Please design the cover that hides the cord adjusters on a prosthetic hand's forearm cuff and holds the wearer's smartwatch. Millimetres from the wrist axis, X to the fingers, Z out of the back.

The cuff's back is 43 wide behind X −33 and wider ahead of it, crown Z 33, shoulders R25 beside a flat 16.4 wide, which widens behind X −62 to 20.4 at the cuff's end, X −104. Its keel, up to 39.4 wide, stands to Z 41.6, but only to 34.2 ahead of X −14, and to 38.5 at most behind X −61, under the watch. Five cords run out of its front at Z 35, between two pins that stand to Z 36.2 at X −4. A boss with an M3 thread ends at X −49, Z 42.2; the knob for it is 18 across. The watch is 41 across and 10.5 thick, bevelled 1.5 in front and 3 behind. Its glass, 38 across and 1 proud of the front bevel, is centred at X −95, Z 49, leaning 4° toward the elbow. Two 2.8 buttons stand 2.4 proud, 30° either side of X, 4.6 below the glass. Two foam pads on the cuff push the watch outward, each on a rest 14 long and 3 wide, 17.9 either side of the watch's middle.

The cover comes off by hand, and the watch charges in it. Expect knocks and sweat; 200 a year.

The watch has to charge in the cover, so its back must stay bare. It therefore goes in from beneath, up against a lip that lies on its front bevel. Two catches reach 0.5 mm under the rear bevel and hold it when the cover is off; on the arm, the foam pads press it into the lip. The buttons slide up 3.1 mm slots, which also keep the dial from turning.

At 200 a year, with catches and slots inside a ring, sintered PA12 needs no tool. The wall is 1.5 mm and the watch ring 1.6 mm, thin enough to go oval as the watch snaps past the catches. Under the knob the cover is 1.6 mm thick and rests on the boss, with a 3.4 mm hole for the stud. Elsewhere it keeps 0.3 mm from the cuff, except at the outer corners of the pads' rests, which come within 0.13 mm of the ring's bore and may rub. Those corners must be rounded by 1 mm on the cuff, which leaves 0.4 mm, before it is made. A rounded collar surrounds the knob, and the ring blends into the cover with a 2.5 mm fillet.

The part in CadQuery (millimetres):

```python
"""Cuff cover."""

import math
import cadquery as cq

SIDE_PLAY = 0.3  # round the watch's glass, and past the ends of its buttons
SLIP, SLIDE = 0.15, 0.25  # a side, where a piece is pushed into sintered nylon, and where it runs in it
FOREARM_HALF, FOREARM_HIGH, FOREARM_R, SWELL_HALF = 30.2, 30, 22, 2.3
BAND_SEAM = -62
BAND_REAR = -110
CUFF_T = 3
CUFF_HALF = 21.5
PEAK_X = 3
COVER_ROWS = [(-100, -21, 21, 22, 41, 3, 27), (-84, -21.5, 21.5, 22, 43.5, 3.7, 27), (-66, -21.5, 21.5, 22, 44.2, 4.2, 27),
              (-48, -21.5, 21.5, 22, 44, 3.9, 27), (-33, -21.2, 21.2, 22, 42.6, 3.7, 27), (-18, -19.2, 19.2, 22, 40.2, 3.1, 28), (3, -17, 17, 22, 37.6, 2.8, 28)]
COVER_WALL, COVER_NOSE, COVER_NOSE_R, COVER_PLAY = 1.5, 2.5, 19, 0.3
COLLAR_W, COLLAR_H, RING_BLEND = 1.8, 1, 2.5  # a rounded collar lies round the knob, and the cover flows into the watch's ring
CREST_W, CREST_H = 6, 0.4  # a raised band from the nose to the knob
KNOB_X = -49
KNOB_Z = 43.8
KNOB_D = 18
KNOB_H = 4.2
KNOB_STUD = 4.6
KNOB_SEAT = 1.6
WATCH_X, WATCH_Z, WATCH_TILT = -95, 49, -4  # the middle of the glass
WATCH_D, WATCH_H, WATCH_SHOULDER, WATCH_BACK, GLASS_T = 41, 10.5, 1.5, 3, 1  # a round case without lugs, bevelled at both faces
BUTTON_D, BUTTON_PROUD, BUTTON_Z, BUTTONS = 2.8, 2.4, -4.6, (-30, 30)  # they stand in slots of the ring, which keep the dial upright
RING_WALL, RING_TOP, RING_ROUND, RING_DEEP = 1.6, -0.4, 2, 7.5  # the ring's lip lies on the watch's shoulder
CATCHES, CATCH_SPAN, CATCH_BARB, CATCH_LEAD = (100, 260), 16, 0.5, 1.8  # two catches hold it in the cover, which is set on the charger with the back bare
WATCH_AT = cq.Location((WATCH_X, 0, WATCH_Z), (0, WATCH_TILT, 0))


def section(x, y0, y1, z0, z1, n, mid):
    """A superellipse across X: y0 to y1 wide at height mid, z0 to z1 high, with the exponent n above and below."""
    y, half, edges = (y0 + y1) / 2, (y1 - y0) / 2, []
    turns = [k * math.pi / 400 for k in range(401)]
    for high in (z1 - mid, z0 - mid):
        fine = [cq.Vector(x, y + half * math.copysign(abs(math.cos(t)) ** (2 / n), math.cos(t)), mid + high * (math.sin(t) ** (2 / n) if 0 < k < 400 else 0))
                for k, t in enumerate(turns)]
        run = [0]
        for a, b in zip(fine, fine[1:]):
            run.append(run[-1] + (b - a).Length)
        spots = [(sum(r <= s for r in run) - 1, s) for s in [run[-1] * k / 12 for k in range(1, 12)]]
        points = [fine[0], *(fine[i] + (fine[i + 1] - fine[i]) * ((s - run[i]) / (run[i + 1] - run[i])) for i, s in spots), fine[-1]]
        ways = [cq.Vector(0, 0, math.copysign(run[-1] / 12, way * high)) for way in (1, -1)]
        edges.append(cq.Edge.makeSpline(points, tangents=ways, parameters=list(range(13)), scale=False))
    return cq.Wire.assembleEdges(edges)


def even(rows, count):
    """Rows at even steps, on curves that pass through the given ones and never overshoot them."""
    steps = [math.hypot(b[0] - a[0], max(abs(v - u) for u, v in zip(a[1:5], b[1:5]))) for a, b in zip(rows, rows[1:])]
    rates = [[(v - u) / h for u, v in zip(a, b)] for a, b, h in zip(rows, rows[1:], steps)]
    slopes = [rates[0], *([2 * p * q / (p + q) if p * q > 0 else 0 for p, q in zip(a, b)] for a, b in zip(rates, rates[1:])), rates[-1]]
    for i in range(count):
        s, k = i * sum(steps) / (count - 1), 0
        while k < len(steps) - 1 and s > steps[k]:
            s, k = s - steps[k], k + 1
        t, h = s / steps[k], steps[k]
        yield [(1 + 2 * t) * (1 - t) ** 2 * a + t * (1 - t) ** 2 * h * p + t * t * (3 - 2 * t) * b + t * t * (t - 1) * h * q
               for a, b, p, q in zip(rows[k], rows[k + 1], slopes[k], slopes[k + 1])]


def body(rows, wall=0.0, past=0, count=10):
    """A smooth solid through rows (x, y0, y1, z0, z1, n, mid). With wall: the room inside it.
    past lengthens its two ends."""
    near = [(rows[max(k - 1, 0)], rows[min(k + 1, len(rows) - 1)]) for k in range(len(rows))]
    rows = [[r[0], *(r[i] + wall * math.hypot(1, (b[i] - a[i]) / (b[0] - a[0])) * (1 if i % 2 else -1) for i in range(1, 5)), *r[5:]]
            for r, (a, b) in zip(rows, near)]
    rows[0][0] -= past
    rows[-1][0] += past
    return cq.Workplane(obj=cq.Solid.makeLoft([section(*r) for r in even(rows, count)]))


def oval(x):
    """The inside of the cuff at x: half width."""
    return FOREARM_HALF + SWELL_HALF * max((x - BAND_SEAM) / (BAND_REAR - BAND_SEAM), 0)


def round_forearm(rows):
    """The forearm through rows (x, how much it is grown there on the back, and at the sides), with its sides drawn on past the palm."""
    wires = []
    for x, back, side in rows:
        half, high, r = oval(x) + side, FOREARM_HIGH + back, FOREARM_R + back
        wires.append(
            cq.Workplane("YZ", origin=(x, 0, 0))
            .moveTo(-half, high - 80)
            .lineTo(-half, high - r)
            .tangentArcPoint((r - half, high), relative=False)
            .lineTo(half - r, high)
            .tangentArcPoint((half, high - r), relative=False)
            .lineTo(half, high - 80)
            .close()
            .val()
        )
    return cq.Workplane(obj=cq.Solid.makeLoft(wires, True))


def cuff_skin(t, x0, x1):
    return round_forearm([(x, t, t) for x in (x0, BAND_SEAM, x1)])


seat_r, lip_r, deep = WATCH_D / 2 + SLIDE, WATCH_D / 2 - WATCH_SHOULDER + SIDE_PLAY, 24

ring_room = cq.Workplane(origin=(0, 0, -RING_DEEP)).circle(seat_r + RING_WALL - 0.1).extrude(deep)
room = (
    body(COVER_ROWS, COVER_WALL, past=1)
    .cut(ring_room.val().moved(WATCH_AT))
    .cut(cq.Workplane(origin=(KNOB_X, 0, KNOB_Z - KNOB_SEAT)).circle(KNOB_D / 2 + 1).extrude(KNOB_H))
)

crest = body(COVER_ROWS, -CREST_H).intersect(
    cq.Workplane(origin=(KNOB_X, 0, FOREARM_HIGH))
    .box(COVER_NOSE + 0.2 - KNOB_X, CREST_W, deep, centered=(False, True, False))
)

ring = (
    cq.Workplane(origin=(0, 0, RING_TOP))
    .circle(seat_r + RING_WALL)
    .extrude(-deep)
    .faces(">Z")
    .edges()
    .fillet(RING_ROUND)
)

# the 41 mm watch goes in from beneath, and each of its buttons up a slot
lip = -GLASS_T - SIDE_PLAY
seat = (
    cq.Workplane("XZ")
    .polyline([(0, -deep), (seat_r, -deep), (seat_r, lip + lip_r - seat_r), (lip_r, lip), (lip_r, 1), (0, 1)])
    .close()
    .revolve(360, (0, 0, 0), (0, 1, 0))
)
slot = (
    cq.Workplane("YZ")
    .center(0, BUTTON_Z - WATCH_H / 2)
    .slot2D(WATCH_H + BUTTON_D + 2 * SLIP, BUTTON_D + 2 * SLIP, 90)
    .extrude(WATCH_D / 2 + BUTTON_PROUD + SIDE_PLAY)
)
for angle in BUTTONS:
    seat = seat.union(slot.rotate((0, 0, 0), (0, 0, 1), angle))

# lies under the bevel of the watch's back; the ring goes oval to let it pass
root, nose = seat_r + SLIP, WATCH_D / 2 - CATCH_BARB
z = WATCH_BACK - WATCH_H - CATCH_BARB - SLIP
catch = (
    cq.Workplane("XZ")
    .polyline([(nose, z), (root, z - CATCH_LEAD), (root, z + root - nose)])
    .close()
    .revolve(CATCH_SPAN, (0, 0, 0), (0, 1, 0))
)

collar = (
    cq.Workplane(origin=(KNOB_X, 0, KNOB_Z + COLLAR_H))
    .circle(KNOB_D / 2 + COLLAR_W)
    .extrude(-KNOB_H)
    .faces(">Z")
    .edges()
    .fillet(COLLAR_H)
)

# the rounded nose
nose_cut = (
    cq.Workplane(origin=(COVER_NOSE, 0, 0))
    .rect(COVER_NOSE_R + 3, 2 * CUFF_HALF + 1)
    .extrude(WATCH_Z)
    .cut(cq.Workplane(origin=(COVER_NOSE - COVER_NOSE_R, 0, 0)).circle(COVER_NOSE_R).extrude(WATCH_Z))
)

cover = (
    body(COVER_ROWS)
    .union(ring.val().moved(WATCH_AT))
    .edges()
    .filter(lambda e: e.geomType() not in ("LINE", "CIRCLE") and e.Center().z > FOREARM_HIGH and e.Center().x < KNOB_X)
    .fillet(RING_BLEND)
    .union(crest)
    .union(collar)
    .cut(room)
    .cut(nose_cut)
    .cut(cuff_skin(CUFF_T + COVER_PLAY, BAND_REAR - deep, PEAK_X + 1))
    .cut(seat.val().moved(WATCH_AT))
)
for angle in CATCHES:
    cover = cover.union(catch.val().moved(WATCH_AT * cq.Location((0, 0, 0), (0, 0, angle - CATCH_SPAN / 2))))

cover = (
    cover
    .cut(cq.Workplane(origin=(KNOB_X, 0, KNOB_Z)).circle(KNOB_D / 2 + 0.4).extrude(KNOB_H))
    .cut(cq.Workplane(origin=(KNOB_X, 0, KNOB_Z)).circle(1.7).extrude(-KNOB_STUD))
)

result = cover
```
